Both ends of a small fan's spindle are open and need closing against dust. I'd like one piece that serves both, so 400,000 a year.

On the fixed end, the opening is 12.4 mm across, in the middle of a round recess 16.6 mm wide and 0.2 mm deep. Nothing may stand out of that recess. The shaft's end turns 1 mm below the recess floor.

On the turning end, the opening is 9 mm in a flat plastic face. Air holes begin 8.2 mm from the axis and must stay open. This end runs at 12,000 rpm in air of about 40 °C.

A disc of self-adhesive PET film does both jobs. It is cut with a steel-rule die, which suits a plain round shape in this number.

The diameter is 16 mm. That laps the 12.4 mm opening by 1.8 mm all round and the 9 mm opening by 3.5 mm. It leaves 0.2 mm to the air holes and 0.3 mm to the recess wall, so it has to be placed with care on the turning end.

At 0.1 mm thick it lies below the rim of the 0.2 mm recess. Being round and light, it does not upset the balance if it is centred.

The part in CadQuery (millimetres):

```python
"""Label."""

import cadquery as cq

LABEL_D = 16
LABEL_T = 0.1

result = cq.Workplane("XY").circle(LABEL_D / 2).extrude(LABEL_T)
```
